A drone's arm folds at a hinge. This ring-shaped nut locks it open, by gloved hand. Distances run outward from the joint's face.

- Inner side: male square thread 58 x 4 mm, right-handed, root 55 mm, from -11 to 0. Behind it, from -17 to -11, a relief 54.6 mm across.
- Outer side: a flange 55 mm across from 0 to 6, then a 52 mm barrel. The part stays on the barrel when unlocked and must clear the joint's face.
- Bending at the joint: 142 N m, with constant vibration.
- A plastic catch, 12 mm wide, is fixed by two M3 screws at 6 and 14, on a seat at radius 36. Its 4.8 mm keel reaches in to radius 27.8 from 31.5 outward.
- Opposite the catch, an M3 set screw at 23.5 runs in a groove of the barrel and ends the travel at 16 mm.
- The part must end by 43, clear of the catch's thick end.
- Rain and grit; 1800 a year.

The sleeve must pull flange and socket together, so it has a thread at one end and an inner shoulder behind the flange. Bending of 142 N m over 55 mm is a pull of about 2.6 kN on one side. The shoulder is a ring between 52.2 and 55 mm, 236 mm² in all.

The blank is a slice of extruded tube, 65 mm across with two ribs out to radius 36. The ribs give a gloved hand its hold, and they seat the catch on one side and the stop screw on the other. Thread, shoulder and bore are turned.

The thread has 0.3 mm of play on diameter, 0.15 mm a side, and the bore has 0.1 mm a side on the barrel. Dust does not jam them, but coarser grit can, so the bare barrel beyond the sleeve is wiped before the sleeve is opened over it, and the male thread before the sleeve is closed. The sleeve reaches 14 mm inward from the joint; three and a half turns run it off the thread, and it is then slid to its stop at 16 mm, which leaves it 2 mm clear.

The nose tapers to 56 mm under the catch and has a 5 mm slot for the keel. Black anodising helps to keep the threads from galling.

CAD program (CadQuery, mm):

```python
"""Lock sleeve. x runs outward along the arm, and the joint's face lies at x = 82; the catch sits on the -y side."""

import cadquery as cq

PITCH = {3: 0.5, 4: 0.7, 5: 0.8, 6: 1.0, 8: 1.25}  # ISO metric coarse
SOCKET_D = 58
SOCKET_L = 82
SOCKET_NECK = 55
LOCK_PITCH, LOCK_TURNS, THREAD_FROM, THREAD_RELIEF, THREAD_PLAY, SOCKET_GROOVE, SLEEVE_GROOVE = 4, 4, 71, 6, 0.3, 2, 2.5  # square thread 58 x 4
FLANGE_T = 6
HINGE_D = 52
TUBE_FROM = SOCKET_L + FLANGE_T
SLEEVE_FROM, SLEEVE_TO, SLEEVE_D, SLEEVE_NOSE_D, SLEEVE_TAPER, SLEEVE_RIB_R, SLEEVE_RIB_W = 68, 124, 65, 56, 18, 36, 12
SLEEVE_BAND = 4
CATCH_SCREWS = (88, 96)
KEEL_W, KEEL_FROM, KEEL_FLOOR = 5, 113.5, 27.3  # slot in the sleeve's nose that takes the catch's side load
STOP_X = 105.5
STOP_D = 3
STOP_L = 10


def tapped(at, along, d, length):
    """A thread of that length; the tap drill goes two and a half pitches further."""
    mouth = cq.Plane(origin=at, normal=along)
    drill = cq.Workplane(mouth).circle(round(d - PITCH[d], 2) / 2).extrude(length + 2.5 * PITCH[d])
    return drill.union(cq.Workplane(mouth).circle(d / 2).extrude(length))


RELIEF_FROM = THREAD_FROM - THREAD_RELIEF
SOCKET_GROOVE_X = RELIEF_FROM + 0.5


def lock_groove(inner, outer, start, width, turns):
    """Turns of a right-handed square groove about x; the first begins on +y, at that x."""
    path = cq.Wire.makeHelix(LOCK_PITCH, LOCK_PITCH, inner / 2)
    turn = (
        cq.Workplane("XZ")
        .polyline([(inner / 2, 0), (outer / 2, 0), (outer / 2, width), (inner / 2, width)])
        .close()
        .sweep(path, isFrenet=True)
        .val()
    )
    return [turn.moved(cq.Plane.named("YZ", (start + k * LOCK_PITCH, 0, 0)).location) for k in range(turns)]


SLEEVE_BORE, SLEEVE_CORE, SLEEVE_ROOT = HINGE_D + 0.2, SOCKET_NECK + THREAD_PLAY, SOCKET_D + THREAD_PLAY
SLEEVE_GROOVE_X = SOCKET_GROOVE_X + SOCKET_GROOVE - LOCK_PITCH  # the loaded flanks meet
SLEEVE_HOLES = [tapped((x, -SLEEVE_RIB_R, 0), (0, 1, 0), 3, 5) for x in CATCH_SCREWS] + [
    tapped((STOP_X, SLEEVE_RIB_R, 0), (0, -1, 0), STOP_D, STOP_L + 1.5)
]

outside, relief = SLEEVE_RIB_R + 1, SLEEVE_ROOT / 2 + 0.2
grooves = lock_groove(SLEEVE_CORE - 1, SLEEVE_ROOT, SLEEVE_GROOVE_X, SLEEVE_GROOVE, LOCK_TURNS + 1)

length = SLEEVE_TO - SLEEVE_FROM
ribs = (
    cq.Workplane("XY", origin=(SLEEVE_FROM, 0, 0))
    .box(length, 2 * SLEEVE_RIB_R, SLEEVE_RIB_W, centered=(False, True, True))
    .edges("|X")
    .fillet(1)
)
envelope = (
    cq.Workplane("XY")
    .polyline([
        (SLEEVE_FROM, SLEEVE_CORE / 2),
        (SLEEVE_FROM, SLEEVE_D / 2 + 0.2),
        (SLEEVE_FROM + SLEEVE_BAND, outside),
        (SLEEVE_TO - SLEEVE_TAPER, outside),
        (SLEEVE_TO, SLEEVE_NOSE_D / 2),
        (SLEEVE_TO, SLEEVE_BORE / 2),
        (TUBE_FROM, SLEEVE_BORE / 2),
        (TUBE_FROM, relief),
        (TUBE_FROM - THREAD_RELIEF, relief),
        (TUBE_FROM - THREAD_RELIEF, SLEEVE_CORE / 2),
    ])
    .close()
    .revolve(360, (0, 0, 0), (1, 0, 0))
)
sleeve = (
    cq.Workplane("YZ", origin=(SLEEVE_FROM, 0, 0))
    .circle(SLEEVE_D / 2)
    .extrude(length)
    .union(ribs)
    .intersect(envelope)
)
for groove in grooves:
    sleeve = sleeve.cut(cq.Workplane(obj=groove))

keel_start, keel_end = KEEL_FROM - KEEL_W / 2, SLEEVE_TO + KEEL_W
keel_slot = (
    cq.Workplane("XZ", origin=(0, -KEEL_FLOOR, 0))
    .center((keel_start + keel_end) / 2, 0)
    .slot2D(keel_end - keel_start, KEEL_W)
    .extrude(SLEEVE_RIB_R)
)
sleeve = sleeve.cut(keel_slot)
for hole in SLEEVE_HOLES:
    sleeve = sleeve.cut(hole)

result = sleeve
```
